In the hull of a glass-lifting cart, a horizontal rib 80 mm wide is welded along the inside of each upright hull side, its underside 67 mm above the floor plate. A stabiliser arm outside the hull can push this rib inward. We need the piece that carries the push down into the floor: up to 25 kN, horizontal, square to the hull side, entering at the rib's underside. It meets rib, floor and hull side. Long seams run in both corners of the hull side, and rainwater must be able to pass along the floor to the drains. 400 a year.

The push runs in the plane of an upright plate set square to the hull side, so a flat plate is enough: laser-cut S355, 12 mm thick. It fills the space under the rib, 80 mm wide and 67 high. Both corners at the hull side are snipped by 8 mm. That clears the long seams, and the lower snip lets water through.

The snips leave 72 mm of edge at top and bottom. Shear is 25,000 / (72 × 12) = 29 MPa. Taken as a free cantilever from the floor, the plate bends to 25,000 × 67 / 10,400 = 161 MPa, and the weld to the hull side lowers that. The shape is the same mirrored, so one piece serves left and right.

The part in build123d (millimetres):

```python
"""Rib gusset."""

from build123d import *

plate_t = 12
heavy_t = 20
belly = 135
floor_top = belly + heavy_t
outrigger_z = 186
clevis_in = 36
rib_w = 80
rib_z = outrigger_z + clevis_in
weld_room = 8


def outline(*corners, mode=Mode.ADD):
    """A polygon; a corner (x, y, r) is rounded."""
    face = Face(Wire.make_polygon([c[:2] for c in corners]))
    for x, y, radius in (c for c in corners if len(c) > 2):
        face = face.fillet_2d(radius, [face.vertices().sort_by_distance((x, y, 0))[0]])
    add(face, mode=mode)


high = rib_z - floor_top
with BuildPart() as part:
    with BuildSketch():
        outline((0, weld_room), (weld_room, 0), (rib_w, 0), (rib_w, high), (weld_room, high), (0, high - weld_room))
    extrude(amount=plate_t)

result = part.part
```
